The rear shell of a robotic mower covers its drives and carries the control panel. Positions are forward, outward and up in mm from the middle of the rear axle, alike on both sides. The chassis meets it at (290, 158, −7), (118, 148, 83) and (−54, 128, 94), with screws from below. The hood's edge runs through (376, 157, −21), (290, 168, 17), (205, 170, 59), (135, 164, 93) and (73, 142, 123); the bumper's from (374, −18) to (340, −47), forward and up. Wheels of 107 mm radius start 170 out and end at 230. An oval dial cup, 38 wide and 48 high, sits in each flank at 178 forward, 41.5 up. The panel's bosses seat at (50, 110, 128) and, in the middle, (−36, 0, 140). Two screws behind the panel must sense rain. The mower weighs 11.3 kg and may hit a tree at 0.43 m/s. 20,000 a year.

A knock is ½ × 11.3 × 0.43² = 1 J, and PP gives and springs back where a stiffer plastic would crack. One 3 mm moulding makes flanks, fenders and tail.

The wheel arches have a radius of 112 mm, 5 mm over the wheels, and begin 8 mm inside the tread. Behind the fenders they are open, so that grass falls out. The arches lean 0.8° to leave the mould. Only the two dial openings lie across the draw, and each needs a side core.

Six bosses, 8.6 mm wide, come down on the chassis. The panel's three bosses drop into 10.4 mm wells with 3 mm floors, and its screws go up through those, out of sight.

For the rain sensor, two pilot bosses hang 20 mm apart under a level dish 1.2 mm deep. Water gathers there and joins the two screw heads.

The model, in FreeCAD:

```python
"""Body. x runs from nose to tail, y to the mower's right and z up; the origin is on the floor, 122 mm under the middle of the rear axle."""

import math
import FreeCAD as App
import Part
from FreeCAD import Vector

SKIN = 3.0  # wall of the body
BODY_ROWS = [  # inner edge of the ledge, seam, two on the flank, crease of the arch, lip; from the sill up over the wheel to the tail
    [(-398, 146, 48), (-398, 158, 48), (-290, 178, 50), (-185, 191, 54), (-124, 198, 58), (-96, 201, 60)],
    [(-398, 144, 75), (-398, 155, 76), (-285, 174, 73), (-182, 182, 83), (-125, 194.5, 98), (-96, 199.5, 102)],
    [(-376, 143, 99.5), (-376, 157, 101), (-268, 173.5, 102), (-178, 179.5, 111), (-126, 193, 124), (-96, 199, 124)],
    [(-290, 151, 137), (-290, 167.5, 139), (-222, 174.5, 138), (-164, 179, 143), (-123, 192.5, 150), (-93, 199.5, 146)],
    [(-205, 158, 179.5), (-205, 170, 181), (-170, 174.5, 180), (-137, 180, 179), (-112, 194, 179), (-84, 200.5, 168)],
    [(-135, 146, 215), (-135, 163.5, 215), (-118, 170.5, 213), (-103, 182, 210), (-91, 197, 207), (-68, 203, 188)],
    [(-73, 116, 245), (-73, 142, 245), (-67, 160, 239), (-62, 180, 235), (-57, 199, 232), (-44, 205, 205)],
    [(-40, 88, 257), (-35, 119, 257), (-30, 146, 250), (-26, 174, 246), (-22, 200, 243), (-16, 206, 214)],
    [(-12, 70, 262), (-4, 87, 264), (3, 126, 254), (9, 164, 247), (15, 200, 243), (18, 206, 212)],
    [(12, 47, 263.5), (22, 57, 265), (36, 99, 248), (47, 145, 236), (56, 186, 226), (66, 198, 165)],
    [(23, 21, 264.5), (41, 28, 266.5), (60, 56, 247), (78, 87, 225), (90, 112, 203), (104, 132, 135)],
    [(26, 0, 265), (48, 0, 267), (70, 0, 250), (90, 0, 227), (102, 0, 203), (113, 0, 135)],
]
BUMPER_SEAM = [(-374, 104), (-358, 84), (-340, 75)]
SILL = [(-510, 76), (-470, 64), (-451, 65), (-432, 76), (-420, 76), (-339, 63), (-256, 62), (-174, 67), (-100, 73)]  # lower edge of bumper and body
ARCH_R, WELL_Y, FENDER_END, TAIL_Z = 112, 162, 32, 146
GROUND, WHEEL_R = 15, 107  # the mower is drawn on its charging dock, whose deck is 15 above the floor; radius of the wheels
AXLE_Z = GROUND + WHEEL_R
GILLS = [((-33, 123), (-10, 130)), ((-44, 130), (-22, 137)), ((-54, 136), (-33, 143))]  # grooves on each fender, which run out from the panel
DIAL_X = -178
DIAL_Y = 174
DIAL_Z = 166
RECESS = (19, 24, -2.5)  # half width, half height and drop of the oval round the dial
PILOT, BOSS_D, CLEAR = 3.3, 8.6, 4.6  # for 4.2 mm tapping screws
SMALL_PILOT = 2.3
SMALL_BOSS_D = 6
BODY_BOSSES = [(-290, 158, 115), (-118, 148, 205), (54, 128, 216)]
PANEL_BOSSES = [(-50, -110, 250), (-50, 110, 250), (36, 0, 262)]
RAIN_PROBE, RAIN_DISH = (62, 10, 259.5), (5, 1.2, 2.2)  # the probes' seat; their dish's reach round them, its depth and its wall


def lean(height, draft=1.0):
    return abs(height) * math.tan(math.radians(draft))


def both(places):
    """Each place on the left and on the right."""
    return [(x, side * y, *more) for x, y, *more in places for side in (-1, 1)]


def cone(at, z0, z1, d0, d1=None):
    """Round about z, d0 across at z0 and d1 at z1."""
    d1 = d0 if d1 is None else d1
    (low, r0), (high, r1) = sorted([(z0, d0 / 2), (z1, d1 / 2)])
    base = Vector(at[0], at[1], low)
    return Part.makeCylinder(r0, high - low, base) if abs(r0 - r1) < 1e-6 else Part.makeCone(r0, r1, high - low, base)


def peg(at, tip, root, d, draft=1.0):
    """A drafted boss or core pin, d across at its tip."""
    return cone(at, tip, root, d, d + 2 * lean(root - tip, draft))


def screw_hole(at, mouth, end, d=PILOT):
    """The drafted pilot of a tapping screw."""
    return cone(at, mouth, end, d + 0.05, d + 0.05 - 2 * lean(end - mouth, 0.55))


def oval(half_w, half_h, at, z=0, grow=0.0):
    """A closed wire round the point at, grown outward."""
    r = half_w - 0.5 + grow
    dx, dy = half_w + grow - r, half_h + grow - r
    arcs = []
    for k, (sx, sy) in enumerate([(1, 1), (-1, 1), (-1, -1), (1, -1)]):
        circle = Part.Circle(Vector(at[0] + sx * dx, at[1] + sy * dy, z), Vector(0, 0, 1), r)
        arcs.append(Part.ArcOfCircle(circle, k * math.pi / 2, (k + 1) * math.pi / 2))
    edges = []
    for here, after in zip(arcs, arcs[1:] + arcs[:1]):
        edges += [here.toShape(), Part.LineSegment(here.EndPoint, after.StartPoint).toShape()]
    return Part.Wire(edges)


def block(size, tip, root, draft=1.0, grow=0.0):
    """An oval extruded along z; it has its size at the tip and grows toward the root."""
    return Part.makeLoft([oval(*size, tip, grow), oval(*size, root, grow + lean(root - tip, draft))], True, True)


def spline(points, **options):
    curve = Part.BSplineCurve()
    curve.interpolate(points, **options)
    return curve.toShape()


def across(*runs, y0=-300, y1=300):
    """A side view extruded along y. Each run of (x, z) is a point or a smooth curve; straight lines join them."""
    runs = [[Vector(x, y0, z) for x, z in (run if isinstance(run, list) else [run])] for run in runs]
    edges = []
    for a, b in zip(runs, runs[1:] + runs[:1]):
        if len(a) > 1:
            edges.append(spline(a))
        edges.append(Part.LineSegment(a[-1], b[0]).toShape())
    return Part.Face(Part.Wire(edges)).extrude(Vector(0, y1 - y0, 0))


def blend(lines, cuts, steps):
    """Lines of points with more lines between them, on curves that are smooth except at the cuts; and where the cuts then lie."""
    out, marks = [lines[0]], [0]
    for first, last in zip([0, *cuts], [*cuts, len(lines) - 1]):
        run = lines[first:last + 1]
        spans = [sum((q - p).Length for p, q in zip(a, b)) ** 0.8 for a, b in zip(run, run[1:])]
        rates = [[(q - p) * (1 / h) for p, q in zip(a, b)] for a, b, h in zip(run, run[1:], spans)]
        slopes = [[(p * k + q * h) * (1 / (h + k)) for p, q in zip(a, b)] for a, b, h, k in zip(rates, rates[1:], spans, spans[1:])]
        slopes = [[r * 2 - s for r, s in zip(rates[0], slopes[0])], *slopes, [r * 2 - s for r, s in zip(rates[-1], slopes[-1])]] if slopes else rates * 2
        count = steps if len(run) > 2 else 1
        for k, h in enumerate(spans):
            for t in (i / count for i in range(1, count + 1)):
                out.append([a * ((1 + 2 * t) * (1 - t) ** 2) + p * (t * (1 - t) ** 2 * h) + b * (t * t * (3 - 2 * t)) + q * (t * t * (t - 1) * h)
                            for a, b, p, q in zip(run[k], run[k + 1], slopes[k], slopes[k + 1])])
        marks.append(len(out) - 1)
    return out, marks


def net(rows, folds=(), creases=()):
    """The rows filled in to a fine net of points. It is sharp along the rows in folds and the columns in creases."""
    rows, folds = blend([[Vector(*p) for p in row] for row in rows], folds, 3)
    columns, creases = blend([list(c) for c in zip(*rows)], creases, 3)
    return [list(r) for r in zip(*columns)], folds, creases


def skin(rows, wall, folds=(), creases=(), inside=(-200, 0, -200)):
    """A sculpted wall: one loft through the rows, a second a wall's thickness toward the point inside, and the rim between them.

    Returns the solid and the net of points on its outside."""
    outer, folds, creases = net(rows, folds, creases)
    n, m = len(outer), len(outer[0])
    cells = [[(outer[i + 1][j + 1] - outer[i][j]).cross(outer[i][j + 1] - outer[i + 1][j]).normalize() for j in range(m - 1)] for i in range(n - 1)]
    wall *= math.copysign(1, sum(cells[i][j].dot(Vector(*inside) - outer[i][j]) for i in range(n - 1) for j in range(m - 1)))

    def under(i, j):
        near = [cells[a][b] for a in (i - 1, i) for b in (j - 1, j) if 0 <= a < n - 1 and 0 <= b < m - 1]
        mean = sum(near, Vector()) * (1 / len(near))
        return outer[i][j] + mean * (wall / mean.dot(mean))

    def wire(row):
        return Part.Wire([spline(row[a:b + 1], Parameters=[float(k) for k in range(b - a + 1)]) for a, b in zip(creases, creases[1:])])

    def lofted(points):
        return [face for a, b in zip(folds, folds[1:])
                for face in Part.makeLoft([wire(row) for row in points[a:b + 1]], False, b == a + 1, False, 8).Faces]

    def border(faces, p, q):
        edge = min((e for f in faces for e in f.Edges), key=lambda e: sum(min((v.Point - w).Length for v in e.Vertexes) for w in (p, q)))
        curve = edge.Curve.toBSpline(edge.FirstParameter, edge.LastParameter)
        if (curve.StartPoint - p).Length > (curve.StartPoint - q).Length:
            curve.reverse()
        return curve

    inner = [[under(i, j) for j in range(m)] for i in range(n)]
    outside, within = lofted(outer), lofted(inner)
    sides = [((a, j), (b, j)) for a, b in zip(folds, folds[1:]) for j in (0, m - 1)] + [((i, a), (i, b)) for a, b in zip(creases, creases[1:]) for i in (0, n - 1)]
    rim = [border(outside, outer[i][j], outer[k][l]).makeRuledSurface(border(within, inner[i][j], inner[k][l])).toShape() for (i, j), (k, l) in sides]
    sewn = Part.makeCompound(outside + within + rim)
    sewn.sewShape()
    solid = Part.makeSolid(sewn.Shells[0])
    if not solid.isValid():
        solid.fix(1e-6, 1e-6, 1e-3)
    return solid, outer


def left(row):
    return [(x, -y, z) for x, y, z in row]


def round_end(rows):
    """Rows of the right side that end on the middle plane, continued along the left side."""
    return rows + [left(row) for row in rows[-2::-1]]


def spot(points, x, y):
    """The point of a skin's outside above (x, y), and its normal there."""
    found = []
    for a, b in zip(points, points[1:]):
        for p, q, r in (t for j in range(len(a) - 1) for t in ((a[j], a[j + 1], b[j]), (b[j + 1], b[j], a[j + 1]))):
            area = (q.x - p.x) * (r.y - p.y) - (q.y - p.y) * (r.x - p.x)
            if abs(area) < 1e-6:
                continue
            u = ((x - p.x) * (r.y - p.y) - (y - p.y) * (r.x - p.x)) / area
            v = ((q.x - p.x) * (y - p.y) - (q.y - p.y) * (x - p.x)) / area
            if min(u, v, 1 - u - v) > -1e-6:
                found.append((p + (q - p) * u + (r - p) * v, (q - p).cross(r - p).normalize() * math.copysign(1, area)))
    return max(found, key=lambda f: f[0].z)


def height(points, x, y, depth=0.0):
    point, normal = spot(points, x, y)
    return point.z - depth / normal.z


def rooted(tool, points, x, y):
    """A tool that ends in the middle of the wall."""
    point, normal = spot(points, x, y)
    return tool.cut(Part.makeCylinder(100, 100, point - normal * (SKIN * 0.55), normal))


def boss(points, x, y, z, d=BOSS_D):
    """A screw boss that hangs from the wall down to z."""
    return rooted(peg((x, y), z, height(points, x, y) + 16, d, 0.6), points, x, y)


def pilot(points, x, y, z, d=PILOT):
    """Its hole with a lead-in, cored up to the wall."""
    return screw_hole((x, y), z, height(points, x, y, SKIN + 0.3) - d / 4, d).fuse(cone((x, y), z, z + 0.8, d + 1, d - 0.4))


def mirrored(shape):
    return shape.mirror(Vector(0, 0, 0), Vector(0, 1, 0))


def recess_slide(side):
    """The side core that opens the body for a dial bezel."""
    core = block((*RECESS[:2], (-DIAL_X, DIAL_Z + RECESS[2])), side * (DIAL_Y - 12), side * (DIAL_Y + 80), 1.5)
    return core.rotated(Vector(0, 0, 0), Vector(0, 1, 1), 180)  # its x, y, z become the mower's -x, z, y


def gill(points, start, end):
    """A shallow V groove that runs out toward its end."""
    along = (Vector(*end) - Vector(*start)).normalize()
    side = Vector(-along.y, along.x, 0) * 2.2

    def section(at, depth):
        left_lip, root, right_lip = (Vector(*at) + side * k for k in (-1, 0, 1))
        corners = [Vector(p.x, p.y, height(points, p.x, p.y) + rise - depth) for p, rise in ((left_lip, 1.8), (root, 0), (right_lip, 1.8))]
        return Part.makePolygon(corners + corners[:1])

    return Part.makeLoft([section(start, 0.9), section(end, 0.3)], True, True)


wall, points = skin(round_end(BODY_ROWS), SKIN, folds=[1, 2 * len(BODY_ROWS) - 3], creases=[1, 4], inside=(-100, 0, 100))
body = wall.common(across((BUMPER_SEAM[0][0] - 8, 120), BUMPER_SEAM, SILL[5:], (-60, TAIL_Z), (140, TAIL_Z), (140, 300), (-300, 300)))

# Wheel arches; behind the fender the well is open
corners = [(-ARCH_R - 8, 40), (-ARCH_R, AXLE_Z + 8), (0, AXLE_Z), (FENDER_END + 12, 216), (FENDER_END - 10, 262), (150, 262), (150, 40)]
wells = []
for side in (-1, 1):
    profile = Part.makePolygon([Vector(x, side * WELL_Y, z) for x, z in corners + corners[:1]])
    well = Part.makeCylinder(ARCH_R, 240 - WELL_Y, Vector(0, side * WELL_Y, AXLE_Z), Vector(0, side, 0))
    well = well.fuse(Part.Face(profile).extrude(Vector(0, side * (240 - WELL_Y), 0))).removeSplitter()
    wells.append(well.rotated(Vector(0, side * WELL_Y, TAIL_Z), Vector(1, 0, 0), side * 0.8))
body = body.cut(wells)

grooves = [gill(points, *ends) for ends in GILLS]
body = body.cut(grooves + [mirrored(groove) for groove in grooves])
body = body.fuse([boss(points, *at) for at in both(BODY_BOSSES)])
body = body.cut([pilot(points, *at) for at in both(BODY_BOSSES)])

# Two screws sense the rain that gathers in their level dish
(x, y, z), (reach, depth, t) = RAIN_PROBE, RAIN_DISH
dish, probes = (reach, y + reach, (x, 0)), both([(x, y)])
body = body.fuse(max(block(dish, z + depth, z - 16, 1, t).cut(wall).Solids, key=lambda s: s.CenterOfMass.z))
body = body.cut([block(dish, z, z + 6, 2), block(dish, z - t, z - 16)])
body = body.fuse([peg(at, z - 11.5, z - 1, SMALL_BOSS_D) for at in probes])
body = body.cut([screw_hole(at, z, z - 12, SMALL_PILOT) for at in probes])

# Wells for the panel's bosses
body = body.fuse([boss(points, x, y, z - SKIN, 15.5) for x, y, z in PANEL_BOSSES])
body = body.cut([peg((x, y), z, z + 30, 10.4).fuse(cone((x, y), z - 5, z, CLEAR)) for x, y, z in PANEL_BOSSES])

body = body.cut([recess_slide(-1), recess_slide(1)])

result = body.removeSplitter()
Part.show(result)
```
